A small suction blower has a centrifugal impeller, 64 mm across, that turns at 20,000 rpm in damp air. Its back plate and nine blades are one glass-filled PBT part. The part wanted here closes the blades on the inlet side and leads the air in.

Sizes in mm, on the shaft's axis, with heights counted from the robot's glass side:

- The blades are 1.4 thick at the back plate, taper to 1.27 and end at height 23.3. They run from radius 14.7 to 30.9, round ends included, and sweep back 55°.
- The housing's floor has its upper face at 21.5. Its inlet is a 30.4 bore, from that face down past 19.5.
- Air must not slip back from the rim to the inlet in quantity, and nothing may rub. The blower draws about 3 l/s against 2,900 Pa.
- The part has to stay on the blades at full speed and keep the rotor in balance.
- Inlet opening: 25 mm or more.

40,000 are needed each year.

At the rim the speed is π x 0.064 x 333 = 67 m/s. The hoop stress is about density times speed squared: 1,530 x 67² = 7 MPa, which is little for glass-filled PBT. Taking the same plastic as the blades lets the two be welded.

The disc is 1.4 mm thick, from height 22.3 to 23.7, and so runs 0.8 mm above the housing's floor. Nine grooves, 0.4 mm deep, follow the blades down to 23.3. They set the angle and centre the part for welding to within 0.07 mm, as the blades' ends are 0.13 mm thinner than the grooves. For a part of 6 g that is 0.4 g mm, or a pull of nearly 2 N at full speed, so the welded impeller has to be balanced before it is fitted.

A short neck with a 26.8 mm eye reaches down to 19.5, so it overlaps the inlet bore by 2 mm. Outside it measures 29.4 to 29.6 mm, which leaves a ring gap of 0.4 to 0.5 mm. A neck 0.8 mm slimmer would leave 0.8 to 0.9 mm, or a ring of 77 mm² at the housing's floor. With about half of the 2,900 Pa across it the air runs at 49 m/s, and at a flow coefficient of 0.6 some 2.3 l/s would slip back, beside the 3 l/s that the blower draws. The ring here has 40 mm², which halves the leak to about 1.2 l/s. That is still two fifths of what the blower draws, but a closer ring could rub. The shaft can stand 0.27 mm off centre: 0.1 mm in the motor's seat, and 0.17 mm where the cover that carries the motor sits in the housing, as the housing's wall leans away from the cover's lip. The grooves can put the neck off by another 0.07 mm. Of the 0.43 mm at the housing's floor that leaves only 0.09 mm for the scatter of the mouldings, so the cover's designer is asked to make the lip 0.1 mm larger all round. It still enters the housing, with 0.07 mm to spare. Then 0.19 mm is left, and the neck runs free.

The eye's upper edge flares out to lead the air into the blades. The part is moulded, and its core forms the eye.

CAD program (OpenSCAD, mm):

```openscad
// Impeller shroud.

$fn = 192;

WALL = 2;
RIB = 1.4;
IMPELLER_D = 64;
EYE_D = 26.8;  // so wide that the neck round it leaves a ring of only 0.4 to 0.5 in the inlet's bore
BLADES = 9;
BLADE_T = 1.4;
BLADE_SWEEP = 55;
BLADE_SINK = 0.4;
VOLUTE_LOW = 19.5;
SHROUD_LOW = VOLUTE_LOW + WALL + 0.8;
BLADE_LOW = SHROUD_LOW + RIB;

eye = EYE_D / 2;
eps = 0.01;

function polar(r, angle) = r * [cos(angle), sin(angle)];

// Points from angle a up to, but without, angle b.
function arc(centre, r, a, b, steps = 24) =
    [for (i = [0 : steps - 1]) centre + polar(r, a + (b - a) * i / steps)];

// Centre of the circle through three points.
function arc_centre(p, q, s) =
    let (u = q - p, v = s - p)
    p + [v.y * (u * u) - u.y * (v * v), u.x * (v * v) - v.x * (u * u)] / (2 * cross(u, v));

// A blade that is curved backward.
module blade_outline(width) {
    inner = eye + 2;
    outer = IMPELLER_D / 2 - 1.8;
    start = polar(inner, 0);
    end = polar(outer, -BLADE_SWEEP);
    centre = arc_centre(start, polar((inner + outer) / 2, -0.62 * BLADE_SWEEP), end);
    r = norm(start - centre);
    a = atan2(start.y - centre.y, start.x - centre.x);
    b = atan2(end.y - centre.y, end.x - centre.x);
    polygon(concat(
        arc(centre, r + width / 2, a, b),
        arc(end, width / 2, b, b - 180),
        arc(centre, r - width / 2, b, a),
        arc(start, width / 2, a - 180, a - 360)
    ));
}

// its eye runs in the volute's inlet as a gap seal
difference() {
    rotate_extrude()
        polygon([
            [eye, VOLUTE_LOW],
            [eye + 1.3, VOLUTE_LOW],
            [eye + RIB, SHROUD_LOW],
            [IMPELLER_D / 2, SHROUD_LOW],
            [IMPELLER_D / 2, BLADE_LOW],
            [eye + 0.6, BLADE_LOW],
            [eye + 0.1, BLADE_LOW - 0.6]
        ]);

    // grooves locate the blades for welding
    translate([0, 0, BLADE_LOW - BLADE_SINK])
        linear_extrude(BLADE_SINK + eps)
            for (i = [0 : BLADES - 1])
                rotate(i * 360 / BLADES)
                    blade_outline(BLADE_T);
}
```
